Each industrial robot must carry its type, serial number and ratings where a service engineer can read them.
- Place: a flat, painted pad on a casting, 76 × 38 mm with 5 mm corner radii. The pad has no holes, and none may be drilled.
- The piece must stay inside the pad's edge all round.
- Give a plain, flat face for the data, which are marked later for each robot.
- Legible for the robot's life, under wood dust, wiping and cleaning agents.
- It carries no load, but hands and cables brush past it.
- 800 a year, one for each robot.

With no holes allowed, the plate is glued, so it is a plain rectangle and the whole back serves as glue area: 70 × 32 = 2,240 mm².

That size leaves 3 mm of pad visible on every side. The edge then stays clear of the pad's rim even if the plate is stuck on slightly askew. Corners of 3 mm radius follow the pad's and don't catch a sleeve or cable.

Stainless steel 304 needs no coating that could wear off with the marking, and it withstands cleaning. At 1 mm it stays flat while it is handled and pressed into the glue. It is laser-cut from sheet, which needs no tool of its own.

The model, in CadQuery:

```python
"""Rating plate."""

import cadquery as cq

TAG_SIZE = (70, 32)
TAG_THICK = 1

result = (
    cq.Workplane("XY")
    .box(TAG_SIZE[0], TAG_SIZE[1], TAG_THICK, centered=(True, True, False))
    .edges("|Z")
    .fillet(3)
)
```
